This is the housing between a robot's flange and a spring-loaded tool that yields in a collision. Heights are down from the flange face. Above, a steel dovetail 51.8 mm across ends at 4 mm, its 30° flank narrowing upward; four M5 heads on 31.5 mm reach 9 mm, and a 5 mm dowel, 15.75 mm off centre, reaches 7 mm. Below, a tool plate 58.5 mm across has its rim from 25 to 32 mm. It can rise 5.5 mm or tilt 5°, but must not turn, against six 7 mm springs on a 48 mm circle whose upper ends sit at 8 mm. A ring underneath holds it in, and a slot in its rim, 4.1 mm wide at the throat and a quarter turn from the dowel, can take a pin. A fixed 14 mm guide shaft stands in the centre; a 22 mm bush head slides on it with its top at 15 mm, and an M4 × 0.5 sensor watches that head. An M3 screw in the housing's side, 7 mm down, holds a clip for the gripper's 4 mm lead; a 3 mm gauge hole opposite the dowel, 4 mm down, pairs with one in the wrist. The tool must come off whole, from outside. 120 a year, near a cold dewar.

A stepped round housing with holes is a turning job. In 6061 it is light at the end of the arm, and black anodising protects it from condensation.

The upper bore of 52 fits over the dovetail, and a web from 4 to 11.5 seats against it. Three M4 set screws in the side press on the sloping flank and draw the shell up onto that seat, so the tool comes off whole. The web has 9 mm holes for the M5 heads and a blind hole for the dowel, whose floor keeps it from falling out.

Below the web the bore is 54, then 60 from a ledge at 19.5. The plate's rim meets this ledge after exactly 5.5 of travel, before anything can crush the sensor. Six shallow pockets in the web seat the springs.

The lower wall is 4 thick, enough for eight M2 threads for the ring. A hole through it holds a 4 mm pin, which keeps the tool from turning.

The part in CadQuery (millimetres):

```python
"""Back shell. z = 0 is the flange's face and z points up, so heights below that face are negative. The ledge in its bore stops the tool plate's rim all round, however the plate tilts and retreats, 1 mm before anything reaches the sensor."""

import math
import cadquery as cq

PITCH = {1.6: 0.35, 2: 0.4, 3: 0.5, 4: 0.7, 5: 0.8, 6: 1, 8: 1.25, 10: 1.5}
TAP_DRILL = {1.6: 1.25, 2: 1.6, 3: 2.5, 4: 3.3, 5: 4.2, 6: 5, 8: 6.8, 10: 8.5}
LEAD_IN = 0.5
DOWEL_END_GAP = 0.5
FLANGE_PCD = 31.5
SHELL_D = 68
SHELL_BORE = 60
SHELL_TOP = 3
SHELL_ROOF = -11.5
SHELL_Z = -32
DOVETAIL_D = 52
DOVETAIL_Z = (-4, 2)
GRUB = (4, 8)
GRUB_Z = -1
LEDGE_BORE = 54
RETREAT = 5.5
GUIDE_D = 14
SLIDE_HEAD_D = 22
SLIDE_TOP = -15
KEY_PIN = (4, 8)
KEY_PIN_Z = -26
SPRING_D = 7
SPRING_PCD = 48
SPRING_Z = (-28, -8)
PLATE_RIM_Z = -25
FLANGE_DOWEL, FLANGE_DOWEL_L = (5, 7), 14
LEDGE_Z = PLATE_RIM_Z + RETREAT


def ring_of(z, pcd, count, start):
    """Spots on a bolt circle at height z."""
    return cq.Workplane("XY", origin=(0, 0, z)).polarArray(pcd / 2, start, 360, count)


def outlet(r, z, angle):
    """A plane at radius r and height z that faces outward, that way; its x runs up."""
    x, y = math.cos(math.radians(angle)), math.sin(math.radians(angle))
    return cq.Plane(origin=(r * x, r * y, z), xDir=(0, 0, 1), normal=(x, y, 0))


def side_hole(angle, z, d, depth):
    """A hole from the shell's outside towards its axis."""
    return cq.Workplane(outlet(SHELL_D / 2, z, angle)).circle(d / 2).extrude(-depth)


SLIDE_STOP = SLIDE_TOP + RETREAT
BACK_SHELL = [(GUIDE_D / 2, SLIDE_STOP + 0.3), (GUIDE_D / 2 + 0.3, SLIDE_STOP), (SLIDE_HEAD_D / 2 + 1, SLIDE_STOP), (SLIDE_HEAD_D / 2 + 1, SHELL_ROOF), (LEDGE_BORE / 2, SHELL_ROOF),
              (LEDGE_BORE / 2, LEDGE_Z), (SHELL_BORE / 2, LEDGE_Z), (SHELL_BORE / 2, SHELL_Z), (SHELL_D / 2, SHELL_Z), (SHELL_D / 2, SHELL_TOP - 1), (SHELL_D / 2 - 1, SHELL_TOP),
              (DOVETAIL_D / 2 + LEAD_IN, SHELL_TOP), (DOVETAIL_D / 2, SHELL_TOP - LEAD_IN), (DOVETAIL_D / 2, DOVETAIL_Z[0]), (GUIDE_D / 2, DOVETAIL_Z[0])]

shell = cq.Workplane("XZ").polyline(BACK_SHELL).close().revolve(360, (0, 0), (0, 1))

# Rooms for the flange screws' heads, and the flange's dowel
shell = shell.cut(ring_of(DOVETAIL_Z[0], FLANGE_PCD, 4, 45).circle(9 / 2).extrude(SHELL_ROOF - DOVETAIL_Z[0]))
dowel_depth = FLANGE_DOWEL_L - FLANGE_DOWEL[1] + DOVETAIL_Z[0] + DOWEL_END_GAP
shell = shell.cut(
    cq.Workplane("XY", origin=(FLANGE_PCD / 2, 0, DOVETAIL_Z[0])).circle((FLANGE_DOWEL[0] + 0.02) / 2).extrude(-dowel_depth)
)

# Spring pockets
shell = shell.cut(ring_of(LEDGE_Z, SPRING_PCD, 6, 0).circle((SPRING_D + 0.5) / 2).extrude(SPRING_Z[1] - LEDGE_Z))

# Ring threads, M2
ring_pcd = (SHELL_D + SHELL_BORE) / 2
shell = shell.cut(ring_of(SHELL_Z, ring_pcd, 8, 22.5).circle(2 / 2).extrude(5.5))
shell = shell.cut(ring_of(SHELL_Z, ring_pcd, 8, 22.5).circle(TAP_DRILL[2] / 2).extrude(5.5 + 2.5 * PITCH[2]))

# Sensor thread, M4 x 0.5
shell = shell.cut(side_hole(30, SLIDE_TOP + 0.5, 4, (SHELL_D - LEDGE_BORE) / 2 + 0.5))

# Grub screws
for k in range(3):
    shell = shell.cut(side_hole(120 * k, GRUB_Z, GRUB[0], (SHELL_D - DOVETAIL_D) / 2 + 0.3))

# Key pin
shell = shell.cut(side_hole(90, KEY_PIN_Z, KEY_PIN[0] - 0.02, (SHELL_D - SHELL_BORE) / 2 + 0.5))

# Lead clip's thread, M3
shell = shell.cut(side_hole(80, -7, 3, 7))
shell = shell.cut(side_hole(80, -7, TAP_DRILL[3], 7 + 2.5 * PITCH[3]))

# Gauge hole, with a pointed end
gauge_x, gauge_z = -SHELL_D / 2, -4
gauge_hole = (
    cq.Workplane("XZ", origin=(gauge_x, 0, gauge_z))
    .polyline([(0, 0), (2 + 0.3 * 3, 0), (2, 3 / 2), (0, 3 / 2)])
    .close()
    .revolve(360, (0, 0), (1, 0))
)

result = shell.cut(gauge_hole)
```
